We need the seal under a cover plate on a rescue buoy. The plate closes an opening in the floor of a trough in the plastic hull, with sea water above and electronics below.

Measure x forward from the leg's stern end and y from the trough's middle. The opening runs from x = 77 to 147 and is 34 mm wide with round ends. The plate runs from x = 46 to 261. It is 60 mm wide as far as x = 146 and 50 mm beyond, with 4 mm corners. The floor is flat to y = ±28.8, then curves up.

Five screws hold the plate, at (52, ±24), (157, ±13) and (238, 0). Each passes a 7 mm sleeve that keeps the plate 3 mm off the floor. Two more screws go up through the plate at (55, 0) and (65, 0), with 9 mm heads sunk flush in its underside. Sea water can creep down along them, so the seal must close them off too. At (84, 0) an 18 mm threaded cable bush, sealed from above, ends flush with the underside. The floor is as moulded, so not quite flat. Expect 1 m of immersion, salt, and removal at service. Quantity: 1,600 a year.

The floor is uneven and the gap is fixed at 3 mm, so the seal has to be soft and thicker than the gap. Closed-cell EPDM sponge takes up hardly any water and stands salt. At 5 mm free it is squeezed by 40 %, and the sleeves stop the screws from crushing it further.

The outline follows the plate. That leaves a band 13 mm wide on each side of the opening, of which the outer 1.2 mm lies on the start of the floor's curve, where the rise is only 0.2 mm. The window is 70 x 34 mm, like the opening.

The five holes are 6.8 mm, so they grip the 7 mm sleeves and carry them into place. Between the window and the nearest hole 9 mm of sponge remains. Over the two flush screw heads the sponge is left whole. From the nearer head it is 7.5 mm to the window, but only 5.5 mm to the thread of the cable bush, which is the seal's narrowest place. Everything is one flat outline, so a steel-rule die cuts it in one stroke.

CAD program (FreeCAD, mm):

```python
"""Plate gasket."""

import FreeCAD as App
import Part
from FreeCAD import Vector

WINDOW_X, WINDOW_D = (94, 106, 118, 130), 34  # four hole-saw cuts in each trough's floor, under the plate: room for the speed controller and its plugs
GASKET_T = 5
STOP_D, STOP_GRIP = (4.3, 7), 0.2  # at each screw a sleeve as high as the gap sticks in the sponge, and stands on the screw's threaded insert in the floor
PLATE_X = (46, 261)
PLATE_HALF = 25
PLATE_R = 4
WIDE_END, WIDE_HALF = 146, 30  # as far as this x, plate and gasket are wider: it gives the window a land of 13
PLATE_SCREWS = [(52, 24), (52, -24), (157, 13), (157, -13), (238, 0)]


def upright_edges(shape):
    return [e for e in shape.Edges if e.BoundBox.ZLength > GASKET_T / 2]


def plate_outline():
    narrow, wide = [
        Part.makeBox(end - PLATE_X[0], 2 * half, GASKET_T, Vector(PLATE_X[0], -half, 0))
        for end, half in ((PLATE_X[1], PLATE_HALF), (WIDE_END, WIDE_HALF))
    ]
    plate = narrow.fuse(wide).removeSplitter()
    # the inner corners, where the wide part ends, stay sharp
    corners = [
        e for e in upright_edges(plate)
        if abs(e.CenterOfMass.x - WIDE_END) > 0.01 or abs(e.CenterOfMass.y) > PLATE_HALF + 0.01
    ]
    return plate.makeFillet(PLATE_R, corners)


outline = plate_outline()

window = Part.makeBox(
    WINDOW_X[-1] - WINDOW_X[0] + WINDOW_D, WINDOW_D, GASKET_T,
    Vector(WINDOW_X[0] - WINDOW_D / 2, -WINDOW_D / 2, 0),
)
window = window.makeFillet(WINDOW_D / 2 - 1, upright_edges(window))

holes = [
    Part.makeCylinder((STOP_D[1] - STOP_GRIP) / 2, GASKET_T, Vector(x, y, 0))
    for x, y in PLATE_SCREWS
]

gasket = outline.cut([window] + holes)

result = gasket
Part.show(result)
```
